A thin plastic cover on a drone is held down by catches inside its walls; this one serves the long sides, and 120 are needed a year. Take the point on the deck straight below the catching edge of a fixed lug as datum, with y outward. The lug is 22 mm wide and 10.5 mm high. Its ledge faces down 7.5 mm above the deck and is undercut by 1.5 mm, over a foot 3 mm high that reaches 6 mm inboard. The cover's wall is 1.2 mm thick and leans inward at 13 degrees from a rim at y = 13 mm, 4.35 mm above the deck. A deck opening starts 8 mm inboard. The foam under the rim pushes up with at most about 20 N per catch and spreads the wall outward. The catch must engage when the cover is pushed down, and let go when the wall is pressed in.

The foam spreads the wall outward, so the barb also points outward. The seal then draws it under the ledge, and finger pressure on the wall releases it.

The tongue therefore has to hang inboard of the lug. A bridge from 19 to 25 mm above the deck reaches back over the lug to a pad 1.6 mm thick, which follows the 13 degree wall and is bonded to it. That shape has one section across its whole width, so a plain two-part mould could make it, but 120 a year would not repay the mould. It is printed in PA12, a nylon that stands repeated flexing.

The barb catches 1.2 mm deep. The tongue is 2 mm thick and free for 11.5 mm, so snapping past strains it by 3 x 2 x 1.2 / (2 x 11.5²) = 2.7% at most, even if the wall does not give.

A 30 degree ramp leads it in. The tip stops 1.2 mm above the lug's foot, which leaves travel to push the barb past the ledge.

The model, in CadQuery:

```python
"""Side hook."""

import math
import cadquery as cq

ARM_Z = 340
DECK_T = 1.21
GAP = 46  # between the decks
CEILING_Z = ARM_Z + GAP / 2
DECK_Z = CEILING_Z + DECK_T
WALL_Y = 94
RIVET_IN = 6
COVER_T = 1.2
GASKET_T = 6.35
GASKET_SQUEEZE = 2
RIM_Z = DECK_Z + GASKET_T - GASKET_SQUEEZE
COVER_Y = 101
SIDE_LEAN = 13
HOOK_W, HOOK_T, HOOK_PAD_T = 20, 2, 1.6  # five hooks inside each cover hold it down: width, tongue, bonded pad
HOOK_TIP, HOOK_PAD_Z, HOOK_FORK, HOOK_TOP = 4.2, 12.5, 19, 25  # above the deck
BARB, BARB_Z, BARB_LAND, BARB_RAMP = 1.2, 7.5, 0.9, 30  # its depth, the height of its catching face, and its lead-in from upright


def tan(angle):
    return math.tan(math.radians(angle))


RIVET_Y = WALL_Y - RIVET_IN
reach = COVER_Y - RIVET_Y
lean = SIDE_LEAN


def wall(z, inset=0):
    return reach - (COVER_T + inset) / math.cos(math.radians(lean)) - (DECK_Z + z - RIM_Z) * tan(lean), z


land = BARB_Z - BARB_LAND
tongue = [(-HOOK_T, HOOK_TOP), (-HOOK_T, HOOK_TIP), (BARB - (land - HOOK_TIP) * tan(BARB_RAMP), HOOK_TIP), (BARB, land), (BARB, BARB_Z), (0, BARB_Z), (0, HOOK_FORK)]
pad = [wall(HOOK_FORK, HOOK_PAD_T), wall(HOOK_PAD_Z, HOOK_PAD_T), wall(HOOK_PAD_Z), wall(HOOK_TOP)]
hook = cq.Workplane("YZ").polyline(tongue + pad).close().extrude(HOOK_W / 2, both=True)

result = hook
```
